A screw presenter, 120 wide and 185 long, stands partly outside a robot's base. It needs a plate under it that can be shifted to line up its pickup point. The datum is the middle of the presenter's back edge; x runs across and y forward.

- The base's side face lies at y = 43. Its top edge is rounded by 1.5, so the flat top begins at y = 44.5. A T-slot for M6 runs along x at y = 53.
- The plate must slide along that slot and lock, with the presenter in place.
- A fence bar stands at x = 66, with M4 screws at y = 12, 88 and 164.
- Three stop bars have M4 screws at (11, -30), (45, -30), (-9, 190), (25, 190), (-66, 108) and (-66, 142).
- An upright's face lies at x = -140.
- Someone may lean on the outer end with 100 N.
- 300 a year.

Everything here is flat and drilled from above, so I mill one 10 mm plate of 6061-T6, 170 x 234, and anodise it.

The two M6 holes lie over the slot at x = -68 and 83. Both are outside the presenter's 60 mm half width, so a key reaches the screws without lifting it off. Their heads sink 6.3 deep. The bars' M4 holes are tapped through.

The plate overhangs the base's flat top by 82.5 mm. A 100 N lean there bends a section 170 x 10 with 8.25 N m, about 3 MPa. It also pulls 970 N on the two slot screws together, 8.5 mm inside the edge of the flat.

At x = -76 the plate leaves 64 mm to the upright for sliding. Three corners are chamfered by 8 and the fourth by 36.

The part in build123d (millimetres):

```python
"""Left mount."""

from build123d import *

PX = (1, 0, 0)
PY = (0, 1, 0)
PZ = (0, 0, 1)
SIDES = (-1, 1)


def seat(origin, z, x=None):
    """A place from its origin and the ways of its z and x."""
    return Plane(origin, x_dir=x or (PY if abs(z[0]) > 0.1 else PX), z_dir=z).location


def spots(way, xs, ys, zs):
    """A grid of places on a face that looks toward way."""
    xs, ys, zs = ([v] if isinstance(v, (int, float)) else v for v in (xs, ys, zs))
    return [seat((x, y, z), way) for x in xs for y in ys for z in zs]


def pair(half, middle=0):
    return middle - half, middle + half


def row(count, pitch, middle=0):
    return [middle + (k - (count - 1) / 2) * pitch for k in range(count)]


def on(place, pattern):
    """A piece's pattern, where that piece is fitted."""
    return [place * spot for spot in pattern]


def seen_from(place, pattern):
    """A pattern in the coordinates of the piece that is fitted at place."""
    return on(place.inverse(), pattern)


CLEARANCE = {3: 3.4, 4: 4.5, 5: 5.5, 6: 6.6}  # ISO 273, medium
COUNTERBORE = {3: (6.5, 3.5), 4: (8, 4.5), 5: (9.5, 5.5), 6: (11, 6.3)}  # for ISO 4762
BASE_W = 744
BASE_H = 110
BASE_Z = 20
DECK = BASE_Z + BASE_H
TOP_SLOT = 10
PLATE_T = 8
Z_BACK = 33
Z_AXIS = 35
WING_TOP = 21
BIT_OUT = 27
MOUNT_T = 10
LEFT_PRESENTER = dict(width=120, length=185, height=136, hopper=121, nose=68, pick=(-8, 155))
BIT_X = Z_BACK + Z_AXIS + WING_TOP + 2 * PLATE_T + BIT_OUT  # the line that the robot's screwdriver bits travel; the presenter's pickup point lies on it
LEFT_AT = Pos(BIT_X - LEFT_PRESENTER["pick"][0], -415, DECK + MOUNT_T)
FENCE_SIZE = (176, 12, 20)
END_BAR_SIZE = (80, 10, 18)
LEFT_FENCE = Pos(66, 88, 0) * Rot(0, 0, 90)
END_BARS = [Pos(28, -30, 0), Pos(8, 190, 0)]
SIDE_BAR = Pos(-66, 125, 0) * Rot(0, 0, -90)
FENCE_SCREWS, END_BAR_SCREWS = spots(PZ, row(3, 76), 0, FENCE_SIZE[2]), spots(PZ, pair(17), 0, END_BAR_SIZE[2])
MOUNT_SCREWS = [spots(PZ, xs, s * (BASE_W / 2 - TOP_SLOT), DECK + MOUNT_T) for s, xs in zip(SIDES, ((72, 223), (50, 215)))]
CUT = Mode.SUBTRACT
DOWN = (Align.CENTER, Align.CENTER, Align.MAX)


def block(xs, ys, zs, mode=Mode.ADD):
    with Locations((min(xs), min(ys), min(zs))):
        Box(*(abs(b - a) for a, b in (xs, ys, zs)), align=Align.MIN, mode=mode)


def drill(pattern, diameter, depth):
    with Locations(*pattern):
        Cylinder(diameter / 2, depth, align=DOWN, mode=CUT)


def clear(pattern, thread, depth):
    drill(pattern, CLEARANCE[thread], depth)


def counterbore(pattern, thread, depth, head_depth=None):
    clear(pattern, thread, depth)
    drill(pattern, COUNTERBORE[thread][0], head_depth or COUNTERBORE[thread][1])


def tap_through(pattern, thread, depth):
    drill(pattern, thread, depth)


def mount_plate(xs, ys, place, screws, fences, far_corner=8):
    with BuildPart() as plate:
        block(xs, ys, (-MOUNT_T, 0))
        chamfer(plate.edges().filter_by(Axis.Z).sort_by_distance((xs[1], ys[1], 0))[1:], 8)
        chamfer(plate.edges().filter_by(Axis.Z).sort_by_distance((xs[1], ys[1], 0))[0], far_corner)
        counterbore(seen_from(place, screws), 6, MOUNT_T)
        tap_through([Pos(spot.position.X, spot.position.Y, 0) for spot in fences], 4, MOUNT_T)
    return plate.part


bars = [place * spot for place in (*END_BARS, SIDE_BAR) for spot in END_BAR_SCREWS]

result = mount_plate((-76, 94), (-38, 196), LEFT_AT, MOUNT_SCREWS[0], on(LEFT_FENCE, FENCE_SCREWS) + bars, 36)
```
